- Closes the back of a window cleaning robot, serves as its handle and carries rollers and brushes. Datum: robot's centre on the glass; Y points down the pane, Z off the glass.
- Chassis: 211.6 mm square inside, rim at Z 34, deck at Z 15. 2.9 mm screws come up at (±70, ±86) and (±98.5, ±66), and through piers topped at Z 32 at (±24.5, -102.2). A rope notch 38 mm wide runs in to Y -90.5.
- Rollers: 29 mm, at (±98, ±98), from Z 34.4.
- Brush motors: 12 x 10 mm, at (±88, ±74), face at Z 41; 54 mm brushes at Z 45 to 47.4.
- Openings: exhaust 21 x 30 at (-42, 0), M8 socket (-48, -33), key 28 x 13 at (44, 0), 16 mm filler (0, 70).
- Inside: 28 mm fan motor to Z 58.5 at the centre; battery foam to Z 63.8; exhaust stack to Z 61.8, its 3 mm gasket squeezed to 2 mm; tank's neck to Z 64; track modules, at their highest, to Z 54.1 at X ±85.5 and to Z 41.3 at X ±101.2.
- Key board: 48 x 20 mm at (44, 0), Z 56 to 57.6, hung from the cover by 2.2 mm screws at (23.5, 0) and (64.5, 0).
- Loads: 1.3 kg lifted one-handed; a share of 700 N at the notch, up the pane or off the glass.
- Wet use; 20,000 a year.

The volume suits an ABS injection moulding with 2.2 mm walls. Everything opens along Z, so the mould needs no slides.

The top is at Z 66, which puts the roof's inside on the battery foam. The sides lean in at 33 degrees above Z 40. Each corner is scooped down to a 2 mm floor at the rim. That floor carries the roller stub, the brush motor's tower and two screw bosses that stand on the deck. The scoop widens upward and clears the brush by about 2 mm.

Two finger wells, 60 x 20 mm at the floor and 22 mm deep, leave a grip 39 to 42 mm wide with the fan motor under it. Seven slots of 18 x 2 mm let the exhaust out, inside a collar for its gasket. The socket and the filler sit in wells. Bosses beside the notch stand on the piers, so the cover bridges the notch and shares the rope's pull.

The part in FreeCAD (millimetres):

```python
"""Cover."""

import math
import FreeCAD as App
import Part
from FreeCAD import Vector

SIDES = (1, -1)
CORNERS = ((1, 1), (-1, 1), (-1, -1), (1, -1))
DRAFT = 0.6
PILOT = 2.3
BOSS = 6.2
SMALL_PILOT = 1.75
SMALL_BOSS = 4.8
CASE, CASE_R, WALL, FLOOR = 216, 11, 2.2, 2
SEAM_Z = 13
RIM_Z = 34
TOP_Z = 66
DECK_Z, LEDGE_Z = SEAM_Z + FLOOR, RIM_Z - FLOOR
CASE_SCREWS = [(sx * x, sy * y) for x, y in ((70, 86), (98.5, 66)) for sx, sy in CORNERS]
COVER, KNEE_Z, SLOPE, SCOOP_R, SCOOP_SLOPE = CASE - 2 * WALL - 0.6, 40, 33, 23.5, 27
GRIP_W, GRIP_L, GRIP_Y, GRIP_Z = 60, 20, 31, 44
KEY_X = 44
KEY_W = 28
KEY_L = 13
KEY_BOARD_Z = 56
KEY_SCREW_X = 20.5
STACK_X = -42
STACK_W = 21
STACK_L = 30
STACK_R = 6
STACK_SEAL = 3.3
VENT_W, VENT_L, VENT_PITCH, VENTS = 2, 18, 3.6, 7
JACK_X, JACK_Y, JACK_Z, JACK_WELL, JACK_HOLE = -48, -33, 60, 17, 8.2  # M8 x 1 bush of a 5.5 x 2.1 socket
SCOOP_X, SCOOP_W, SCOOP_L, SCOOP_Z = 24, 15, 20, 59.5
LEAD_Y, LEAD_Z, LEAD_GAP, CLIP_POST = 47.5, 60, 1.5, 2.4
PIN_XY = 98
ROLLER_Z = RIM_Z + 0.4
STUB_D = 5.8
STUB_TOP = 38.6
BRUSH_X = 88
BRUSH_Y = 74
N20_W = 12
N20_L = 10
N20_HOLES = 9
N20_Z = 41
TOWER_T = 1.3
PINS = [(sx * PIN_XY, sy * PIN_XY) for sx, sy in CORNERS]
BRUSHES = [(sx * BRUSH_X, sy * BRUSH_Y) for sx, sy in CORNERS]
SEAL_T = 3
SEAL_SQUEEZE = 1
NECK_D = 16
NECK_Y = 70
NECK_TOP = 64
BOARD_T = 1.6
BRUSH_PLUG_X = {1: 1, -1: -5.5}
ROPE_X = 19
ROPE_Y = -90.5
PIER_SCREW_X = 24.5
PIER_SCREW_Y = -102.2
PIER_SCREWS = [(sx * PIER_SCREW_X, PIER_SCREW_Y) for sx in SIDES]


def discs(d, spots, z0, z1, draft=DRAFT):
    """Round solids from z0 to z1, up or down; they narrow by the draft on the way."""
    r, height, axis = d / 2, abs(z1 - z0), Vector(0, 0, z1 - z0)
    if not draft:
        return [Part.makeCylinder(r, height, Vector(x, y, z0), axis) for x, y in spots]
    return [Part.makeCone(r, r - lean(height, draft), height, Vector(x, y, z0), axis) for x, y in spots]


def oblongs(w, l, r, spots, z0, z1, draft=DRAFT):
    """Rounded blocks from z0 to z1, up or down; they narrow by the draft on the way."""
    return [rise(span(x - w / 2, x + w / 2, y - l / 2, y + l / 2, r), z0, z1, draft) for x, y in spots]


def span(x0, x1, y0, y1, r=0):
    """The corners of a rectangle, as (x, y, corner radius)."""
    return [(x0, y0, r), (x1, y0, r), (x1, y1, r), (x0, y1, r)]


def rounded(corners, z=0, inset=0):
    """An outline through (x, y, corner radius), drawn in by the inset."""
    count = len(corners)
    bends = []
    for i, (x, y, r) in enumerate(corners):
        here = Vector(x, y, z)
        before = (Vector(corners[i - 1][0], corners[i - 1][1], z) - here).normalize()
        after = (Vector(corners[(i + 1) % count][0], corners[(i + 1) % count][1], z) - here).normalize()
        half = before.getAngle(after) / 2
        inward = (before + after).normalize()
        here = here + inward * (inset / math.sin(half))
        r = r - inset if r else 0
        tangent = r / math.tan(half)
        bends.append((here + before * tangent, here + inward * (r / math.sin(half) - r), here + after * tangent))
    edges = []
    for i, (start, middle, end) in enumerate(bends):
        if corners[i][2]:
            edges.append(Part.Arc(start, middle, end).toShape())
        edges.append(Part.LineSegment(end, bends[(i + 1) % count][0]).toShape())
    return Part.Wire(edges)


def rise(corners, z0, z1, draft=DRAFT):
    """A solid on an outline from z0 to z1, up or down; it narrows by the draft on the way."""
    if not draft:
        return Part.Face(rounded(corners, z0)).extrude(Vector(0, 0, z1 - z0))
    return Part.makeLoft([rounded(corners, z0), rounded(corners, z1, lean(abs(z1 - z0), draft))], True, True)


def level(part, z):
    """The edges that lie at one height."""
    return [e for e in part.Edges if abs(e.BoundBox.ZMin - z) < 0.01 and e.BoundBox.ZLength < 0.01]


def creases(part, above):
    """The sharp edges that reach above a height."""
    sharp = []
    for edge in part.Edges:
        if edge.BoundBox.ZMax <= above:
            continue
        middle = edge.valueAt((edge.FirstParameter + edge.LastParameter) / 2)
        n = [f.normalAt(*f.Surface.parameter(middle)) for f in part.ancestorsOfType(edge, Part.Face)]
        if abs(n[0].dot(n[-1])) < 0.99:
            sharp.append(edge)
    return sharp


def lean(length, angle=DRAFT):
    return length * math.tan(math.radians(angle))


def rope_notch(grow=0.0):
    """A notch in the upper wall, open to the back."""
    return span(-ROPE_X - grow, ROPE_X + grow, -CASE / 2 - 12 - grow, ROPE_Y + grow, 1.5 + grow)


def corner_fill(side, x, y):
    """Fills the corner between the upper wall and the notch's wall, out to x and y."""
    near, edge = side * (ROPE_X + WALL / 2), (WALL - CASE) / 2
    return [(near, edge, 0), (side * x, edge, 0), (side * x, y, BOSS / 2), (near, y, 0)]


def dome(inset):
    """The cover's outside, or with inset its inside."""
    half, top = COVER / 2 - inset, TOP_Z - inset
    knee = KNEE_Z - lean(inset, SLOPE / 2)
    shoulder = half - 0.15
    crest = shoulder - lean(top - knee, SLOPE)
    right = [(half, LEDGE_Z, 0), (shoulder, knee, 8 - inset), (crest, top, 8 - inset)]
    profile = Part.Face(rounded(right + [(-x, z, r) for x, z, r in right[::-1]]))
    scoop = SCOOP_R + inset / math.cos(math.radians(SCOOP_SLOPE))
    floor = RIM_Z - min(inset, FLOOR)
    reach = scoop + lean(TOP_Z + 1 - RIM_Z, SCOOP_SLOPE)
    upright = profile.rotated(Vector(0, 0, 0), Vector(1, 0, 0), 90).translated(Vector(0, -CASE, 0))
    vault = upright.extrude(Vector(0, 2 * CASE, 0))
    body = vault.common(vault.rotated(Vector(0, 0, 0), Vector(0, 0, 1), 90))
    for sx, sy in CORNERS:
        outline = span(sx * (BRUSH_X - reach), sx * CASE, sy * (BRUSH_Y - reach), sy * CASE, reach)
        body = body.cut(rise(outline, TOP_Z + 1, floor, SCOOP_SLOPE))
    return body.makeFillet(3 if not inset else 1, creases(body, RIM_Z + 1))


GRIPS = [(0, sy * GRIP_Y) for sy in SIDES]
KEY_SCREWS = [(KEY_X + sx * KEY_SCREW_X, 0) for sx in SIDES]
N20_SCREWS = [(x + sx * N20_HOLES / 2, y) for x, y in BRUSHES for sx in SIDES]
PLUG_SEAT_Z = NECK_TOP - 0.4
VENT_SLOTS = [(STACK_X, VENT_PITCH * (k - (VENTS - 1) / 2)) for k in range(VENTS)]
STACK_TOP = TOP_Z - WALL - SEAL_T + SEAL_SQUEEZE
CLIP_SPOTS = [(-40, sy * LEAD_Y + side * (LEAD_GAP + CLIP_POST) / 2) for sy in SIDES for side in SIDES]
CLIP_SPOTS += [(KEY_X + BRUSH_PLUG_X[sx] + side * (LEAD_GAP + CLIP_POST) / 2, sy * (36 - 3 * sx)) for sx, sy in CORNERS for side in SIDES]


def stack_outline(grow=0.0):
    """The inside of the fan's exhaust stack."""
    w, l = STACK_W / 2 + grow, STACK_L / 2 + grow
    return span(STACK_X - w, STACK_X + w, -l, l, STACK_R + grow)


def cover_hollows(inset):
    """The filler's recess with its finger scoop, and the well of the power socket."""
    seat = PLUG_SEAT_Z - min(inset, FLOOR)
    # The recess's inner corners start at a hair's radius and open with the draft
    plug = Part.makeLoft([plug_outline(1 + inset, 0.001, TOP_Z), plug_outline(1 + inset, lean(TOP_Z - seat, 3), seat)], True, True)
    scoop = oblongs(SCOOP_L + 2 * inset, SCOOP_W + 2 * inset, 5 + inset, [(SCOOP_X, NECK_Y)], TOP_Z, SCOOP_Z - inset, 3)
    jack = discs(JACK_WELL + 2 * inset, [(JACK_X, JACK_Y)], TOP_Z, JACK_Z - inset, 3)
    return [plug] + scoop + jack


def plug_outline(grow, inset, z):
    """A disc with a tab to one side, drawn in by the inset."""
    disc, tab = 11 + grow, 4.5 + grow
    corner = Vector(math.sqrt(disc ** 2 - tab ** 2), tab, 0)
    on_disc = corner * (1 - inset / disc)
    on_tab = corner - Vector(0, inset, 0)
    between = corner - (corner * (1 / disc) + Vector(0, 1, 0)).normalize() * inset
    tip = Vector(15, tab - inset, 0)

    def across(p):
        return Vector(p.x, -p.y, 0)

    wire = Part.Wire([
        Part.Arc(across(tip), Vector(15 + tab - inset, 0, 0), tip).toShape(),
        Part.LineSegment(tip, on_tab).toShape(),
        Part.Arc(on_tab, between, on_disc).toShape(),
        Part.Arc(on_disc, Vector(inset - disc, 0, 0), across(on_disc)).toShape(),
        Part.Arc(across(on_disc), across(between), across(on_tab)).toShape(),
        Part.LineSegment(across(on_tab), across(tip)).toShape(),
    ])
    return wire.translated(Vector(0, NECK_Y, z))


def cover_notch(inset):
    """Cuts the cover back round the chassis's notch."""
    return rise(rope_notch(WALL + 0.3 + inset + lean(TOP_Z + 1 - LEDGE_Z, 2)), TOP_Z + 1, LEDGE_Z - 1, 2)


def cover_room(inset):
    """What lies under the cover, measured in from its outside."""
    over = TOP_Z + 1
    deep = over - GRIP_Z + inset
    grip = 2 * (inset + lean(deep, 4))
    room = dome(inset)
    room = room.cut(oblongs(GRIP_W + grip, GRIP_L + grip, 9 + inset, GRIPS, over, GRIP_Z - inset, 4))
    room = room.cut(cover_notch(inset))
    for hollow in cover_hollows(inset):
        room = room.cut(hollow)
    return room


def pier_bosses():
    """The bosses and their pilot holes, which both run up to the sloping roof."""
    room = cover_room(WALL - 0.6)
    bosses = [
        rise(corner_fill(side, PIER_SCREW_X + BOSS / 2, PIER_SCREW_Y + BOSS / 2), TOP_Z, LEDGE_Z).common(room)
        for side in SIDES
    ]
    pilots = [pilot.common(room) for pilot in discs(PILOT + 0.1, PIER_SCREWS, LEDGE_Z, TOP_Z)]
    return bosses, pilots


cover = dome(0)
cover = cover.common(oblongs(COVER + 0.1, COVER + 0.1, CASE_R - WALL - 0.2, [(0, 0)], LEDGE_Z, TOP_Z, 0)[0])
cover = cover.cut(cover_room(WALL))
# Finger wells either side of the grip
deep = TOP_Z - GRIP_Z
cover = cover.cut(oblongs(GRIP_W + 2 * lean(deep, 4), GRIP_L + 2 * lean(deep, 4), 9, GRIPS, TOP_Z, GRIP_Z, 4))
cover = cover.makeFillet(2, [
    e for e in level(cover, TOP_Z)
    if abs(e.CenterOfMass.x) < GRIP_W / 2 + 3 and abs(e.CenterOfMass.y) < GRIP_Y + GRIP_L
])
cover = cover.cut(cover_notch(0))
# Filler, power socket and key
for hollow in cover_hollows(0):
    cover = cover.cut(hollow)
cover = cover.cut(discs(JACK_HOLE, [(JACK_X, JACK_Y)], JACK_Z, JACK_Z - WALL, 0))
cover = cover.cut(discs(NECK_D + 0.8, [(0, NECK_Y)], PLUG_SEAT_Z, PLUG_SEAT_Z - FLOOR, 0))
cover = cover.cut(oblongs(KEY_W + 0.5, KEY_L + 0.5, 4.25, [(KEY_X, 0)], TOP_Z, TOP_Z - WALL, 0))
cover = cover.fuse(discs(SMALL_BOSS, KEY_SCREWS, TOP_Z - WALL, KEY_BOARD_Z + BOARD_T))
cover = cover.cut(discs(SMALL_PILOT + 0.05, KEY_SCREWS, KEY_BOARD_Z + BOARD_T, TOP_Z - WALL + 0.5))
# Exhaust slots, and a collar for the stack's gasket
cover = cover.cut(oblongs(VENT_L, VENT_W, 0.9, VENT_SLOTS, TOP_Z, TOP_Z - WALL, 0))
collar = rise(stack_outline(STACK_SEAL + 1.5), TOP_Z - WALL, STACK_TOP - 0.5, 0)
collar = collar.cut(rise(stack_outline(STACK_SEAL + 0.2), TOP_Z - WALL, STACK_TOP - 0.5, 0))
cover = cover.fuse(collar)
# Pairs of posts that grip the brush motors' leads
cover = cover.fuse(discs(CLIP_POST, CLIP_SPOTS, TOP_Z - WALL, LEAD_Z - 2.5))
# Bosses for the case screws
cover = cover.fuse(discs(BOSS + 0.2, CASE_SCREWS, LEDGE_Z, DECK_Z))
cover = cover.cut(discs(PILOT + 0.15, CASE_SCREWS, DECK_Z, LEDGE_Z))
# Bosses in the corners beside the notch, which stand on the chassis's piers
bosses, pilots = pier_bosses()
cover = cover.fuse(bosses)
cover = cover.cut(pilots)
# Stubs for the rollers
cover = cover.fuse(discs(STUB_D + 3, PINS, RIM_Z, ROLLER_Z - 0.1, 0))
cover = cover.fuse(discs(STUB_D, PINS, RIM_Z, STUB_TOP))
cover = cover.cut(discs(PILOT + 0.05, PINS, STUB_TOP, LEDGE_Z))
# Towers for the brush motors
cover = cover.fuse(oblongs(N20_W + 3.8, N20_L + 3.8, 1.8, BRUSHES, RIM_Z, N20_Z + TOWER_T))
cover = cover.cut(oblongs(N20_W + 0.5, N20_L + 0.5, 0, BRUSHES, LEDGE_Z, N20_Z))
cover = cover.cut(discs(4.2, BRUSHES, N20_Z, N20_Z + TOWER_T, 0) + discs(1.8, N20_SCREWS, N20_Z, N20_Z + TOWER_T, 0))

result = cover.removeSplitter()
Part.show(result)
```
